On top of a slewing arm's bearing head, a cover has to keep dust and fingers out, lead an 8 mm mains cord out through an M16 × 1.5 elbow gland on the axis, and turn the slip ring below it. The head's top face, the datum, is 168 mm across, with an open bore of 124.97 mm and four M6 threads on a 148 mm circle; nothing inside stands higher than 7 mm below that face. The slip ring's top lies 11 mm below the face, and its driving fork, 3 mm deep with a 4.2 mm slot, sits 16 mm off the axis, midway between two screws, ready for a 4 mm pin. Only the cord's pull loads the cover, and 200 a year are made.

Everything here lies round one axis, so the cap is turned from a sawn S235 disc. Without its spigot it is 12 mm thick, and it is 186 mm across.

A spigot of 124.7 mm centres it in the head's bore. It is 3 mm long and so stays 4 mm above the highest part inside. The middle is recessed to 110 mm across and 6 mm up into the disc. That raises the free height over the slip ring from the 8 mm under a solid spigot to 17 mm, where the cord has to pass from ring to gland.

The remaining 6 mm is tapped M16 × 1.5 on the axis for the gland, and a 4 mm hole 16 mm out holds the driving pin. Four countersunk holes for M6 keep the screw heads flush. They are drilled in a jig with the pin's hole, which lies 45° from them. Both rims have 1 mm chamfers, and the cap is painted.

The model, in CadQuery:

```python
"""Head cap."""

import cadquery as cq

CLEAR = {2: 2.4, 3: 3.4, 4: 4.5, 5: 5.5, 6: 6.6, 8: 9, 10: 11, 12: 13.5, 16: 18}
SLEW_BEARING = (80, 125, 29, 29, 22, 11, 24)  # 32016: bore, outside, width, cone, cup, roller, rollers
CAP_D = 186
CAP_H = 12
CAP_PCD = 148
CAP_RECESS = 110
DRIVE_PIN, DRIVE_PIN_R = (4, 26), 16
COUNTERSINK = 13.6

pilot = SLEW_BEARING[1] - 0.3
spigot = cq.Workplane("XY").circle(pilot / 2).extrude(-3).faces("<Z").edges().chamfer(1)
recess = cq.Workplane("XY", origin=(0, 0, -3)).circle(CAP_RECESS / 2).extrude(3 + CAP_H / 2)

cap = (
    cq.Workplane("XY")
    .circle(CAP_D / 2)
    .extrude(CAP_H)
    .edges("%CIRCLE")
    .chamfer(1)
    .union(spigot)
    .cut(recess)
    .faces(">Z")
    .workplane(origin=(0, 0, CAP_H))
    .hole(16)  # M16 x 1.5 gland
    .pushPoints([(DRIVE_PIN_R, 0)])
    .hole(DRIVE_PIN[0])  # its pin turns the slip ring
    .polarArray(CAP_PCD / 2, 45, 360, 4)
    .cskHole(CLEAR[6], COUNTERSINK, 90)
)

result = cap
```
